The controller of a table-top robot needs a tray that shields its underside and also carries the stop button. Datum: the tray's centre on the table's top, y toward the table's rim, z up, in mm.

- Board: 90 × 54 × 1.6, underside at z = 10. Four M3 screws at (±41, ±23) go down into the table.
- Under the tray, a table leg's nuts and screw ends stand up to 8 high. They fill a round-ended strip 30 × 9, centred at (17.1, 18.3) and turned -4° from x.
- Stop button: 12 mm threaded bush, with a collar and a nut 14 mm across. Its axis is at x = -11, z = 31, facing +y. It arrives already soldered to the board.

People hit the button with up to 30 N. Five trays a year, for a dry room.

The button comes wired to the board, so it can't be threaded through a closed hole. It drops into a fork instead: a tab on the far wall, 24 mm wide, 4 mm thick and 38 mm high, with a 12.4 mm slot open at the top.

A 30 N push acts 29 mm above the tray's floor, and the thin wall beside the tab hardly braces it. That bends the tab's foot with 870 N mm, or 870 / (24 × 4² / 6) = 13.6 MPa, low enough even across printed layers.

A plain floor is too weak for that push: over the tab's width its 2 mm would take up to 870 / (24 × 2² / 6) = 54 MPa, about all that PLA bears. So the floor is 7 mm thick behind the tab, from x = -23 to -1 and 25 mm inward from the wall. That brings it down to 870 / (22 × 7² / 6) = 4.8 MPa, stays 3 mm below the board and ends 1.6 mm short of the window for the leg's fasteners. The thick floor also backs the tab's lowest 5 mm, so both sums err on the safe side.

The tray itself is 96 × 60 × 13 mm with 2 mm walls, which leaves 1 mm round the board. Four bosses, 7 mm across, hold the board at z = 10. Its screws pass through them into the table, so the same four fix board and tray. A 33 × 11 mm window in the floor clears the leg's fasteners, whose ends stay 2 mm below the board.

It is PLA, filament-printed on its floor, with bosses and fork upward.

CAD program (build123d, mm):

```python
"""Controller tray. Shields the board's underside. The board's screws pass through its four bosses into the plate, and the stop button drops into the fork on its far wall."""

import math
from build123d import *

PLATE_T = 6
PRINT_PLAY = 0.4
LEG_R = 205
LEG_TURN = -23
LEG_L = 360
SOCKET_FLOOR = 1.5
PLATE_Z = LEG_L + SOCKET_FLOOR  # underside of the plate
DECK = PLATE_Z + PLATE_T
CONTROLLER_HOLES = (82, 46)
BOARD_Z = 10
CONTROLLER_AT = Pos(58, 177) * Rot(0, 0, -19)
TRAY_L, TRAY_W, TRAY_H, TRAY_CORNER, TRAY_WALL, TRAY_LEAD = 96, 60, 13, 4, 2, 0.6
TRAY_BOSS, TRAY_WINDOW = 7, (33, 11)  # the window clears the screws of the leg below
TRAY_PAD = (22, 25, 7)  # the floor is thicker behind the fork, as far as the window, to bear a push on the stop button
SWITCH_X, SWITCH_Z, SWITCH_TAB_W, SWITCH_TAB_T, SWITCH_TAB_H = -11, 31, 24, 4, 38  # the stop button faces outward from the tray's far wall
SWITCH_D = 12
HIGH = (Align.CENTER, Align.CENTER, Align.MAX)
FLIP = Rot(180, 0, 0)


def polar(r, angle, z=0):
    return Vector(r * math.cos(math.radians(angle)), r * math.sin(math.radians(angle)), z)


def heading(v):
    return math.degrees(math.atan2(v.Y, v.X))


def point(place, *xyz):
    return (place * Pos(Vector(*xyz))).position


def way(place, *xyz):
    return (point(place, *xyz) - place.position).normalized()


def across(y):
    """An upright plane across the tray at that y, with the tray's x and z; it faces -y."""
    return Plane.XZ.offset(-y)


LEGS = [polar(LEG_R, LEG_TURN + 90 * k) for k in range(4)]
SOCKETS = [Pos(leg.X, leg.Y, PLATE_Z) * Rot(0, 0, heading(leg)) * FLIP for leg in LEGS]
BOARD_FEET = [(x * CONTROLLER_HOLES[0] / 2, y * CONTROLLER_HOLES[1] / 2) for x in (-1, 1) for y in (-1, 1)]
TRAY = CONTROLLER_AT * Pos(0, 0, DECK)
SWITCH_Y = TRAY_W / 2 - TRAY_WALL + SWITCH_TAB_T

leg = TRAY.inverse() * SOCKETS[1]
with BuildPart() as tray:
    with BuildSketch():
        RectangleRounded(TRAY_L, TRAY_W, TRAY_CORNER)
    extrude(amount=TRAY_H)
    offset(amount=-TRAY_WALL, openings=tray.faces().sort_by(Axis.Z)[-1])
    with BuildSketch(across(SWITCH_Y)) as fork:
        with Locations((SWITCH_X, 0)):
            Rectangle(SWITCH_TAB_W, SWITCH_TAB_H, align=(Align.CENTER, Align.MIN))
        with Locations((SWITCH_X, SWITCH_TAB_H)):
            SlotCenterToCenter(2 * (SWITCH_TAB_H - SWITCH_Z), SWITCH_D + PRINT_PLAY, rotation=90, mode=Mode.SUBTRACT)
        chamfer(fork.vertices().group_by(Axis.Y)[-1], TRAY_LEAD)
    extrude(amount=SWITCH_TAB_T)
    with Locations((SWITCH_X - SWITCH_TAB_W / 2, TRAY_W / 2 - TRAY_WALL)):
        Box(*TRAY_PAD, align=(Align.MIN, Align.MAX, Align.MIN))
    with Locations(*[(x, y, BOARD_Z) for x, y in BOARD_FEET]):
        Cylinder(TRAY_BOSS / 2, BOARD_Z, align=HIGH)
        Hole((3 + PRINT_PLAY) / 2)
    with BuildSketch():
        with Locations((leg.position.X, leg.position.Y)):
            SlotOverall(*TRAY_WINDOW, rotation=heading(way(leg, 0, 1, 0)))
    extrude(amount=TRAY_WALL, mode=Mode.SUBTRACT)

result = tray.part
```
